On the driver's platform stands a small switch console, a sheet-steel shell. This is the wall that closes it towards the driver and holds that side down. Five a year.

Take the platform's surface as height 0 and the console's front edge as x = 0, with x running towards the driver. The shell's top sheet is 2 mm thick; its underside is at 363 and it ends at x = 320. Two side sheets have their inner faces 296 mm apart. The platform has two M6 pressed-in nuts at x = 337, 220 mm apart.

The driver's boots and knees will knock against it. The console must come off from above, because nobody can reach under the platform. Rain and mud get everywhere.

Wall and foot are one piece: a 2 mm DC01 sheet, laser cut and folded once. The thickness matches the rest of the shell, so the thin seams weld evenly.

The wall stands at x = 320 and rises to 363, where the top sheet rests on its edge. It is 296 mm wide and fits between the side sheets. Welded on three edges, it braces the shell against knees and boots.

The foot could turn in or out. Turned inward, its screws would be hidden inside the closed shell. I turn it outward, 30 mm towards the driver, so both screws are reached from above. Its two 6.6 mm holes sit over the platform's nuts at x = 337, and leave nearly 10 mm of sheet behind them.

The finished console is powder coated.

The model, in CadQuery:

```python
"""Console back."""

import cadquery as cq

CLEAR = {3: 3.2, 4: 4.5, 5: 5.5, 6: 6.6, 8: 9, 10: 11, 12: 13.5, 16: 17.5}
BEND_R = {2: 2, 3: 3, 4: 5, 5: 10, 6: 14, 8: 20}  # inside radius for each thickness
SKIN_T = 2

CONSOLE_HALF = 150
CONSOLE_FOOT = 30
CONSOLE = [(320, 0), (320, 365), (250, 365), (0, 220), (0, 0)]
CONSOLE_BOLTS = [(u, v) for u in (-17, 337) for v in (-110, 110)]

x, top = CONSOLE[1]
bend_r = BEND_R[SKIN_T]

part = (
    cq.Workplane("XZ")
    .polyline([
        (x + CONSOLE_FOOT, SKIN_T),
        (x, SKIN_T),
        (x, top - SKIN_T),
        (x - SKIN_T, top - SKIN_T),
        (x - SKIN_T, 0),
        (x + CONSOLE_FOOT, 0),
    ])
    .close()
    .extrude(CONSOLE_HALF - SKIN_T, both=True)
)
part = part.edges("|Y").edges(cq.selectors.NearestToPointSelector((x, 0, SKIN_T))).fillet(bend_r)
part = part.edges("|Y").edges(cq.selectors.NearestToPointSelector((x - SKIN_T, 0, 0))).fillet(bend_r + SKIN_T)

bolts = cq.Workplane("XY").pushPoints(CONSOLE_BOLTS).circle(CLEAR[6] / 2).extrude(SKIN_T)

result = part.cut(bolts)
```
